The neck joins a robot's forearm to the wheel that rolls it, and it must pass 2 N·m of roll and 3.2 N·m of bending round a motor without loading that motor. From the wheel's front face (four M3 screws on a 41 mm circle, two 3 mm dowels on 24 mm, and an M5 bolt end standing 5.5 mm proud, with its nut's Ø7.5 collar 1.2 mm proud), the motor's mounting face lies 33 mm ahead; its Ø36.5 × 20 mm body points back toward the wheel, with two 2 mm ears on a diagonal of a 31 mm square and a 15.5 mm wide plug on top, in a socket 17.5 mm wide. A reducer with a 45.8 mm square plate closes that face with four M3 screws on the same square, reaching 9.5 mm in. A fixed cover with a Ø60.8 bore surrounds the first 2.5 mm, a sensor flag screws to a side face 23.5 mm from the axis (two 2.9 mm tapping screws, 21 mm apart and 6.4 mm ahead), and a Ø8 cable sleeve is tied 24 mm ahead, 33.6 mm above the axis and 14 mm beside it, away from the flag; there it runs ahead and outward, at 53° to the axis. Fifty a year, indoors.

The load must go from reducer to wheel round the motor, so the neck is a shell with room round the motor's body. The pocket is Ø37.1 and 20.5 mm deep, and the ears lie in 2 mm recesses. All four reducer screws end in inserts in the neck: two pass through the ears, two go straight in.

It is one PETG print on its round end, with the pocket on top. The outside changes from a Ø59 round, which turns inside the cover with 0.9 mm to spare, to the reducer's square. On the flats, the wall beside the motor is at least 3.75 mm.

Behind the pocket stand 12.5 mm of material. They take the inserts for the wheel's screws, the dowel holes, and a Ø8.5 hole for the end of the M5 bolt and the collar of its nut. At 2 N·m each wheel screw sees 2 / (4 × 0.0205) = 24 N. The bending asks more: it pulls the worst-placed screw with up to 3.2 / (2 × 0.0205) = 78 N, which an M3 insert melted into PETG still holds with ample room.

A notch lets the plug out on top. The side is cut flat for the flag, and an eye beside the notch takes the cable tie.

The model, in CadQuery:

```python
"""Neck. The roll axis is x, with ahead toward -x and up toward +z; the wheel's front face lies at x = -42, and the flag's side at -y."""

from math import atan2, cos, degrees, hypot, radians, sin
import cadquery as cq

LEAD, EDGE = 0.4, 0.3  # lead-in chamfer, broken edge
SLIP = 0.3  # on the width of what is pushed together
PUSH = 0.2
PILOT = 2.4  # for 2.9 tapping screws
M3_INSERT = 4
FACE_HOLES = 31
PLUG_W = 15.5
ROUND_D = 36.5
ROUND_MOTOR = 20
MOTOR_EAR_W = 7
MOTOR_EAR_T = 2
PIN_D = 3
PIN_L = 12
WHEEL_FRONT = -42
ROLL_DOWELS_D = 24
NECK_SCREWS_D = 41
PITCH_MOTOR_X = -75
SLEEVE, SLEEVE_CORNER, NECK_FRONT, NECK_ROUND, NECK_R, NECK_FLAT = 45.8, 5.3, -72.5, -46, 29.5, 23.5
FLAG_X = -45.4
FLAG_T = 6
FLAG_SCREWS = 10.5
SLEEVE_D = 8
TIE_W = 2.5
EYE_W = 6
EYE_L = 8
EYE_BAR = 2


def polar(r, angle):
    return r * cos(radians(angle)), r * sin(radians(angle))


def mirrored(half):
    """The points of an outline that is symmetric about its second axis."""
    return half + [(-a, b) for a, b in half[::-1]]


def octagon_points(width, corner):
    w = width / 2
    return mirrored([(w - corner, -w), (w, corner - w), (w, w - corner), (w - corner, w)])


def across(x):
    return cq.Workplane("YZ", origin=(x, 0, 0))


def tie_eye(body, place, reach):
    """A bridge for a cable tie. The sleeve runs along the z of place, and the link lies toward -x, within reach."""
    top = -SLEEVE_D / 2
    bridge = place.center((top - reach) / 2, 0).box(reach + top, EYE_W, EYE_L)
    gap = place.center(top - EYE_BAR - 0.8, 0).box(1.6, EYE_W, TIE_W + 0.7)
    return body.union(bridge).cut(gap)


NECK_TIE = cq.Plane(origin=(-66, 14, 33.6), xDir=(0, 0, 1), normal=(-0.6, 0.8, 0))

floor, corners = PITCH_MOTOR_X + ROUND_MOTOR + 0.5, octagon_points(SLEEVE, SLEEVE_CORNER)
angles = [degrees(atan2(b, a)) for a, b in corners]

part = (
    across(NECK_FRONT)
    .polyline(corners)
    .close()
    .workplane(offset=NECK_ROUND - NECK_FRONT)
    .moveTo(*polar(NECK_R, angles[0]))
)
for a, b in zip(angles, angles[1:] + angles[:1]):
    part = part.threePointArc(polar(NECK_R, a + (b - a) % 360 / 2), polar(NECK_R, b))
part = part.close().loft()
part = part.union(across(NECK_ROUND).circle(NECK_R).extrude(WHEEL_FRONT - NECK_ROUND))
part = part.union(
    across(PITCH_MOTOR_X)
    .polyline(octagon_points(SLEEVE - 1.2, SLEEVE_CORNER))
    .close()
    .extrude(NECK_FRONT - PITCH_MOTOR_X)
)
part = part.cut(
    across(NECK_FRONT)
    .pushPoints([(s * (NECK_FLAT + 2 * NECK_R) / 2, 0) for s in (-1, 1)])
    .rect(2 * NECK_R - NECK_FLAT, 2 * NECK_R)
    .extrude(FLAG_X + 0.2 - NECK_FRONT)
)
part = tie_eye(part, cq.Workplane(NECK_TIE), 12)

# the notch for the pitch motor's plug
part = part.cut(
    across(PITCH_MOTOR_X).center(0, NECK_R).rect(PLUG_W + 3, 2 * NECK_R).extrude(floor - PITCH_MOTOR_X)
)

# the motor's pocket, and inserts for the screws of the reducer and of the wheel: the neck carries the forearm, not the motor
pocket_r = ROUND_D / 2 + SLIP
part = part.cut(
    cq.Workplane("XY")
    .polyline(
        [
            (PITCH_MOTOR_X, 0),
            (PITCH_MOTOR_X, pocket_r + LEAD),
            (PITCH_MOTOR_X + LEAD, pocket_r),
            (floor, pocket_r),
            (floor, 0),
        ]
    )
    .close()
    .revolve(360, (0, 0, 0), (1, 0, 0))
)
ear_w = MOTOR_EAR_W + SLIP
part = part.cut(
    across(PITCH_MOTOR_X).slot2D(hypot(FACE_HOLES, FACE_HOLES) + ear_w, ear_w, 45).extrude(MOTOR_EAR_T)
)
part = part.cut(
    across(PITCH_MOTOR_X).rarray(FACE_HOLES, FACE_HOLES, 2, 2).circle(M3_INSERT / 2).extrude(10.5)
)
part = part.cut(
    across(WHEEL_FRONT).polarArray(NECK_SCREWS_D / 2, 45, 360, 4).circle(M3_INSERT / 2).extrude(-7.5)
)
part = part.cut(across(floor).circle(8.5 / 2).extrude(WHEEL_FRONT - floor))
part = part.cut(
    across(WHEEL_FRONT)
    .rarray(1, ROLL_DOWELS_D, 1, 2)
    .circle((PIN_D + PUSH) / 2)
    .extrude(-(PIN_L / 2 + 0.6))
)
part = part.faces(">X").edges(cq.selectors.RadiusNthSelector(0)).chamfer(EDGE)
part = part.cut(
    cq.Workplane("XZ", origin=(FLAG_X - FLAG_T / 2, -NECK_FLAT, 0))
    .pushPoints([(0, s * FLAG_SCREWS) for s in (-1, 1)])
    .circle(PILOT / 2)
    .extrude(-8)
)

result = part
```
